The driven end of a wet scrubbing roller turns on a 10 mm spindle, and this part carries its bearings. They are two 10 × 26 × 8 bearings side by side, the first against the inside of a 3 mm end plate, followed on the roller's side by a 14 × 24 × 7 lip seal, where the spindle is 14 mm thick. The plate has a 22 mm hole for the spindle and three clearance holes for M4 × 8 screws, put in from outside, on a 40 mm circle. The roller's tube, 40 mm in bore, starts 7 mm from the plate and turns round whatever reaches into it. A belt pulls on the spindle with about 140 N, 17 mm outside the plate's inner face, at 800 rpm. 2,000 a year.

Bearings and seal need 23 mm of depth, but the roller starts after 7, so most of the hub must sit inside the roller's tube. A barrel 32 mm in diameter that ends 26 mm from the plate leaves 4 mm all round. The flange, 50 mm across and 5 thick, stays in front of the tube.

The overhung belt loads the outer bearing with 140 × (17 + 12) / 8 = 510 N, so the seats must be in line. I turn the hub from 6061 bar and cut both seats in one chucking. The bearing bore is 25.99 mm for a light press. It steps down to 24 mm for the seal, and that shoulder stops the bearings on one side; the plate's smaller hole keeps them in on the other. The M4 threads go right through the flange, so the screws get 5 mm of thread.

The model, in CadQuery:

```python
"""Bearing hub."""

import cadquery as cq

BEARING_SCREWS = dict(radius=20, startAngle=90, angle=360, count=3)

HUB_OUTSIDE = [(15.5, -26), (16, -25.5), (16, -5), (25, -5), (25, 0)]
HUB_BORE = [(13.4, 0), (12.995, -0.4), (12.995, -16), (12, -16), (12, -25), (12.3, -26)]  # for two bearings 6000 and a seal 14 x 24 x 7, DIN 3760

hub = (
    cq.Workplane("XZ")
    .polyline(HUB_OUTSIDE + HUB_BORE)
    .close()
    .revolve(360, (0, 0, 0), (0, 1, 0))
    .faces(">Z")
    .workplane(origin=(0, 0, 0))
    .polarArray(**BEARING_SCREWS)
    .hole(4)
)

result = hub
```
